Closing the mouth of a wound stator slot, this part keeps 0.9 mm wires at 460 V out of the air gap and away from bare iron; a motor has 36 slots, so 720,000 are needed a year. From the stator's axis, the rotor's surface is at 47.15 mm, the bore at 47.5 mm, and tooth lips leave a 2.6 mm mouth out to 48.4 mm, beyond which a 0.25 mm insulating liner covers the side walls, with 4.23 mm between its faces at 50 mm and the faces opening at 10°. The part is drawn in lengthwise with the coils through a core 85 mm long, whose end turns begin 4 mm beyond each end, and is then varnished and baked.

The wires press toward the bore, so the wedge is an arch: a U of polyester film with its round crown in the slot's mouth. The crown has a 2.12 mm outside radius and the U is at least 4.2 mm wide behind it, so it lodges against the lips and cannot pass the 2.6 mm mouth. Its top reaches 47.98 mm from the axis, 0.48 mm short of the bore and 0.83 mm from the rotor.

The legs run out to 53.5 mm and lie flat on the liner for 3.6 mm. This lap covers the liner's edges, where a wire could otherwise reach iron.

The film is 0.35 mm thick, more than the liner, because the crown bridges the mouth with no iron behind it. It is cut and folded hot over a form, with one section throughout, so it slides in lengthwise. At 91 mm it covers the core and 3 mm beyond each end.

CAD program (build123d, mm):

```python
"""Slot wedge. Shuts the slot's mouth; its legs lap inside the liner, so that no wire sees iron."""

from math import copysign, cos, radians, sin, tan
from build123d import *

CORE_FRONT = -77
CORE_LONG = 85
CORE_REAR = CORE_FRONT - CORE_LONG
SLOTS = 36
TOOTH = 4
SLOT_CENTRE = 61.5
LINER, CUFF, WEDGE, WEDGE_CENTRE, WEDGE_END = 0.25, 3, 0.35, 50.1, 53.5


def polar(r, angle):
    return r * cos(radians(angle)), r * sin(radians(angle))


HALF_PITCH = 180 / SLOTS


def slot_radius(inset, centre=SLOT_CENTRE):
    return centre * sin(radians(HALF_PITCH)) - TOOTH / 2 - inset


def slot_half(x, inset):
    return x * tan(radians(HALF_PITCH)) - (TOOTH / 2 + inset) / cos(radians(HALF_PITCH))


def slot_section(start, inset=0, centre=SLOT_CENTRE):
    """The room along x between two parallel-sided teeth: cut square at start, and round about centre."""
    r = slot_radius(inset, centre)
    x, y = polar(r, 90 + HALF_PITCH)
    with BuildSketch() as slot:
        with BuildLine():
            Polyline((centre + x, y), (start, slot_half(start, inset)), (start, -slot_half(start, inset)), (centre + x, -y))
            ThreePointArc((centre + x, -y), (centre + copysign(r, centre - start), 0), (centre + x, y))
        make_face()
    return slot.sketch


start = WEDGE_END
inset = LINER
thick = WEDGE
centre = WEDGE_CENTRE

with BuildPart() as film:
    with BuildSketch(Plane.XY.offset(CORE_REAR - CUFF)):
        add(slot_section(start, inset, centre))
        add(slot_section(start, inset + thick, centre), mode=Mode.SUBTRACT)
    extrude(amount=CORE_LONG + 2 * CUFF)

result = film.part
```
